Three cables and a gas hose, 6 to 20 mm thick, pass up a steel tube in a robot's waist and twist 165° each way. Both ends of the tube need a smooth rim that the cables can rub on for years, with at least 40 mm clear. The tube's bore is 42 mm. At each end it opens to 44 mm for a depth of 8 mm, and from 5 to 8 mm deep this seat is undercut to 45.2 mm. With its rims in place, the tube is pushed through a shaft seal of 50 mm bore. Assembly is at 20 °C and the hall can fall to 0 °C. At two per robot, 600 are needed a year.

Acetal slides well against cable jackets and turns cleanly from bar, so no mould is needed. The bore is 41 mm and ends in a 3 mm bell mouth, so the cables bend out over no edge. The head is 49 mm across, to pass the 50 mm seal, and 4 mm thick. A press fit alone would not last: the neck is 44.08 mm in a 44 mm seat, and 20 K of cold shrinks acetal against steel by about 44 × 0.0001 × 20 = 0.09 mm, more than the 0.08 mm of grip. So a bead of 44.7 mm behind the neck snaps into the undercut and holds the rim even when it is loose. The nose in front of the bead is 43.8 mm, to start it straight. The liner reaches 7.5 mm into the 8 mm seat, so the head seats first.

The model, in build123d:

```python
"""J1 liner."""

from dataclasses import dataclass
from build123d import *

TIGHT = 0.08
LINER_BORE, LINER_SEAT, LINER_HEAD = 41, (44, 8), (49, 4)  # a smooth rim at each end of the sleeve
LINER_BEAD, LINER_NOSE, LINER_RECESS, LINER_PLAY = 44.7, (43.8, 6), (45.2, 5), 0.2  # its bead snaps into a recess at the foot of the seat; diameters, and depths from the mouth


def across(axis, level):
    """The sketch plane across an axis: x and y across Z, x and z across Y, y and z across X."""
    return {"X": Plane.YZ.offset(level), "Y": Plane.XZ.offset(-level), "Z": Plane.XY.offset(level)}[axis]


def spot(side, at, level):
    """The place at two coordinates and a level, with its z toward that side ("+Z", "-Y" ...)."""
    plane = across(side[1], level)
    way = Vector(*[int(side[0] + "1") * (side[1] == a) for a in "XYZ"])
    return Location(Plane(plane.from_local_coords((*at, 0)), x_dir=plane.x_dir, z_dir=way))


def turned(steps, axis="Z", at=(0, 0)):
    """A solid of revolution from its half section (diameter, level)."""
    section = Face(Wire.make_polygon([(d / 2, 0, level) for d, level in steps]))
    return spot("+" + axis, at, 0) * Solid.revolve(section, 360, Axis.Z)


def shaft(steps, axis="Z", at=(0, 0)):
    """The same, solid to the axis."""
    return turned([(0, steps[0][1]), *steps, (0, steps[-1][1])], axis, at)


@dataclass
class Round:
    """A turned piece: its outside and its bore as steps (diameter, from, to) in rising z; edge breaks the corners."""

    outside: list
    inside: list = ()
    edge: float = 0.4
    bell: float = 0  # radius of a bell mouth at the top of the bore

    def contour(self, way, stock=None):
        """The corners (diameter, z) of the outside (1) or of the bore (-1); stock: what some diameters keep for grinding."""
        steps, points = self.outside if way > 0 else self.inside, []
        for k, (d, z0, z1) in enumerate(steps):
            for z, near, up in ((z0, k - 1, 1), (z1, k + 1, -1)):
                step = way * (d - steps[near][0]) / 2 if 0 <= near < len(steps) else d
                edge = round(min(self.edge, 0.4 * step, 0.4 * (z1 - z0)), 1) if step > 0.5 and d > 11.5 and not (self.bell and way < 0 and near == len(steps)) else 0
                more, ramp = (stock or {}).get(d, 0), -0.5 < step < 0  # a slight step is a cone
                points += [(d - 2 * way * edge, z), (d + 2 * way * more, z + up * (edge + more))][::up] if edge else [(d + 2 * way * more, z + up * ramp)]
        return points

    def solid(self):
        body = turned(self.contour(1) + self.contour(-1)[::-1]) if self.inside else shaft(self.contour(1))
        return body.fillet(self.bell, body.edges().filter_by(GeomType.CIRCLE).group_by(Axis.Z)[-1].sort_by(SortBy.RADIUS)[:1]) if self.bell else body


LINER = Round([(LINER_NOSE[0], 0.5 - LINER_SEAT[1], -LINER_NOSE[1]), (LINER_BEAD, -LINER_NOSE[1], 0), (LINER_HEAD[0], 0, LINER_HEAD[1])],
              [(LINER_BORE, 0.5 - LINER_SEAT[1], LINER_HEAD[1])], 0.3, 3)
LINER_NECK = (LINER_SEAT[0] + TIGHT, -LINER_RECESS[1] - LINER_PLAY, 0)

with BuildPart() as liner:
    add(LINER.solid())
    d, low, high = LINER_NECK
    add(turned([(d, low), (LINER_HEAD[0], low), (LINER_HEAD[0], high), (d, high)]), mode=Mode.SUBTRACT)

result = liner.part
```
